The rotor of a small brushless motor needs a shaft that joins a magnet ring, a sensor magnet and a sun gear. Heights are from the rear face of the rear bearing.

- Bearings: 8 × 12 × 3.5 mm, from 0 to 3.5 and from 10.3 to 13.8 mm. Their inner rings are pressed on.
- Motor magnet ring, with its own iron yoke: 18 mm bore, 8 mm long, from 2.6 to 10.6 mm, bonded.
- Sensor magnet: a disc of 6 × 2.5 mm, rear face at 0.7 mm, bonded. A sensor behind the shaft reads its field, so the field must not be drawn off.
- Sun gear: teeth start at 14.6 mm. Behind them it has a 3.99 mm pilot, 4.5 mm long, then a knurled 3.02 mm shank, 4 mm long, which is pressed in.
- The shaft may reach 1 mm behind the datum.
- Torque 0.27 N·m peak; speed up to 6,450 rpm.
- 800 a year.

An ordinary steel shaft round the sensor magnet would short its field, so the material is 303, a non-magnetic stainless steel that also turns well. The magnet ring brings its own iron.

The shaft is 15.1 mm long. In the middle a hub of nearly 18 mm, 6 mm long, carries the magnet ring. Small shoulders of 9 mm on both sides touch only the bearings' inner rings. Both journals are ground to 8.005 mm, a light press fit, so that the bearings keep some of their clearance.

At the rear a 6.04 mm pocket, 3.7 mm deep, sinks the sensor magnet by 1.2 mm and leaves a wall of 1 mm under the bearing.

At the front the bore has two steps. The first, 4 mm wide, only centres the sun's pilot below the front bearing. The second, 3 mm wide, takes the pressed shank and lies inside the thick hub. There the press fit cannot swell a journal.

The part in CadQuery (millimetres):

```python
"""Rotor shaft. Non-magnetic, so that it leaves the encoder magnet's field to the sensor.

z = 0 is the shaft's rear end, 0.5 mm behind the rear face of the rear bearing: add 0.5 to the brief's heights.
"""

from math import hypot
import cadquery as cq

LEAD = 0.3  # lead-in chamfer
JOURNAL_FIT = 0.005
SLIP = 0.04
HOUSING_FLOOR = 13
SHIELD_Z = HOUSING_FLOOR
SHIELD_FLANGE = 1
SHIELD_REAR = 0.5
MOTOR_CASE_Z = SHIELD_Z + SHIELD_FLANGE
MOTOR_CASE_L = 15
RING_PILOT = 1
GEAR_CASE_Z = MOTOR_CASE_Z + MOTOR_CASE_L
HUB_D = 18
HUB_L = 6
HUB_SHOULDER_D = 9
HUB_SHOULDER = 0.4
ROTOR_BEARING = (8, 12, 3.5)  # MR128ZZ
BEARING_LIP = 0.6
WAVE_T = 0.5
REAR_BEARING_Z = SHIELD_Z - SHIELD_REAR + BEARING_LIP + WAVE_T
SHAFT_Z = REAR_BEARING_Z - WAVE_T
ENCODER_MAGNET, MAGNET_SUNK = (6, 2.5), 1.2  # it lies inside the rear bearing, whose steel rings draw off flux and leave the sensor 40 mT of the 30 to 50 that this wants
END_PLAY = 0.1
RING_Z = GEAR_CASE_Z - RING_PILOT
FIRST_SUN_Z = RING_Z + 2 * END_PLAY
SUN_PILOT, SUN_PILOT_L, SUN_SHANK, SUN_SHANK_L = 4, 4.5, 3, 8.5  # both lengths from the teeth


def broken(profile):
    """A half section's corners (r, z) or (r, z, chamfer), with the chamfers cut."""
    points = []
    for k, (r, z, *chamfer_size) in enumerate(profile):
        for other in (profile[k - 1], profile[(k + 1) % len(profile)]) if chamfer_size else ():
            share = chamfer_size[0] / hypot(other[0] - r, other[1] - z)
            points.append((r + (other[0] - r) * share, z + (other[1] - z) * share))
        if not chamfer_size:
            points.append((r, z))
    return points


def half_section(profile):
    """The sketch that a turned piece is revolved from."""
    return cq.Workplane("XZ").polyline(broken(profile)).close()


SHAFT_L = FIRST_SUN_Z - SHAFT_Z
HUB_FROM = REAR_BEARING_Z + ROTOR_BEARING[2] - SHAFT_Z + HUB_SHOULDER
SHAFT_BORE_L, PILOT_BORE_L, JOURNAL_D = SUN_SHANK_L + 0.5, SUN_PILOT_L + LEAD, ROTOR_BEARING[0] + JOURNAL_FIT
MAGNET_SEAT_D, MAGNET_SEAT = ENCODER_MAGNET[0] + SLIP, MAGNET_SUNK + ENCODER_MAGNET[1]
SHAFT_PROFILE = [(0, MAGNET_SEAT), (MAGNET_SEAT_D / 2, MAGNET_SEAT), (MAGNET_SEAT_D / 2, 0), (JOURNAL_D / 2, 0, LEAD),
                 (JOURNAL_D / 2, HUB_FROM - HUB_SHOULDER), (HUB_SHOULDER_D / 2, HUB_FROM - HUB_SHOULDER), (HUB_SHOULDER_D / 2, HUB_FROM),
                 ((HUB_D - SLIP) / 2, HUB_FROM, LEAD), ((HUB_D - SLIP) / 2, HUB_FROM + HUB_L, LEAD), (HUB_SHOULDER_D / 2, HUB_FROM + HUB_L),
                 (HUB_SHOULDER_D / 2, HUB_FROM + HUB_L + HUB_SHOULDER), (JOURNAL_D / 2, HUB_FROM + HUB_L + HUB_SHOULDER), (JOURNAL_D / 2, SHAFT_L, LEAD),
                 (SUN_PILOT / 2, SHAFT_L, LEAD), (SUN_PILOT / 2, SHAFT_L - PILOT_BORE_L), (SUN_SHANK / 2, SHAFT_L - PILOT_BORE_L),
                 (SUN_SHANK / 2, SHAFT_L - SHAFT_BORE_L), (0, SHAFT_L - SHAFT_BORE_L)]

result = half_section(SHAFT_PROFILE).revolve(360, (0, 0, 0), (0, 1, 0))
```
